- Pushes two flat steel parts apart in their own plane. Each switch box uses two, so 6,000 a year.
- First place: between a door hasp and a door pawl on one pivot. It holds the hasp up and the pawl in.
- Second place: between a door's backing plate and its catch, which it returns.
- All four parts are 3 mm thick with a 2.2 mm hole for the spring. In each pair the holes are 24 mm apart at rest, and the plates lie face to face with a gap of 3.1 mm (hasp) or 3.4 mm (catch).
- Nothing may stand out beyond the plates' far faces, as the pawl runs close to a wall.
- Hole spacing in use: 16.7 to 29 mm at the hasp, 18.5 to 24 mm at the catch.
- A few newtons are enough; fingers work against it. Indoor.

The gap between the plates is only 3.1 mm, so a coil would not fit. A flat hairpin of 1.6 mm wire does, and one pattern serves both places.

The legs are 38 mm long, joined by a half circle of 12 mm radius. This length keeps the spring soft: by the usual sum for a U it gives about 0.57 N/mm. Closed from 33 mm when free to 16.7 mm, it presses with about 16.3 x 0.57 = 9.3 N, and the bow sees 9.3 x 50 / 0.40 = 1160 MPa, which spring wire of this size bears.

The ends turn out in opposite directions, one into each plate. They reach 4.3 mm from the wire's centre line, so in the hasp's pair they stop 0.25 mm short of the far faces and cannot drag on the wall. The bends there have a 1.6 mm inner radius, one wire thickness.

It is bent with its legs 33 mm apart, wider than the 24 mm at which they sit and are drawn, so that with the door open, at 29 mm, it still presses on the pawl with 4 x 0.57 = 2.3 N. The steel is blackened.

The part in CadQuery (millimetres):

```python
"""Hairpin spring."""

import math

import cadquery as cq

WIRE, HAIRPIN_W, HAIRPIN_L, HAIRPIN_END, HAIRPIN_R = 1.6, 24, 38, 4.3, 2.4

# distance of each bend's midpoint from the two legs it joins
BEND_MID = HAIRPIN_R * (1 - math.sqrt(0.5))

points = [
    cq.Vector(0, 0, HAIRPIN_END),
    cq.Vector(0, 0, HAIRPIN_R),
    cq.Vector(0, -HAIRPIN_R, 0),
    cq.Vector(0, -HAIRPIN_L, 0),
    cq.Vector(HAIRPIN_W, -HAIRPIN_L, 0),
    cq.Vector(HAIRPIN_W, -HAIRPIN_R, 0),
    cq.Vector(HAIRPIN_W, 0, -HAIRPIN_R),
    cq.Vector(HAIRPIN_W, 0, -HAIRPIN_END),
]

path = cq.Wire.assembleEdges(
    [
        cq.Edge.makeLine(points[0], points[1]),
        cq.Edge.makeThreePointArc(points[1], cq.Vector(0, -BEND_MID, BEND_MID), points[2]),
        cq.Edge.makeLine(points[2], points[3]),
        cq.Edge.makeThreePointArc(
            points[3], cq.Vector(HAIRPIN_W / 2, -HAIRPIN_L - HAIRPIN_W / 2, 0), points[4]
        ),
        cq.Edge.makeLine(points[4], points[5]),
        cq.Edge.makeThreePointArc(points[5], cq.Vector(HAIRPIN_W, -BEND_MID, -BEND_MID), points[6]),
        cq.Edge.makeLine(points[6], points[7]),
    ]
)

result = cq.Workplane("XY").workplane(offset=HAIRPIN_END).circle(WIRE / 2).sweep(path)
```
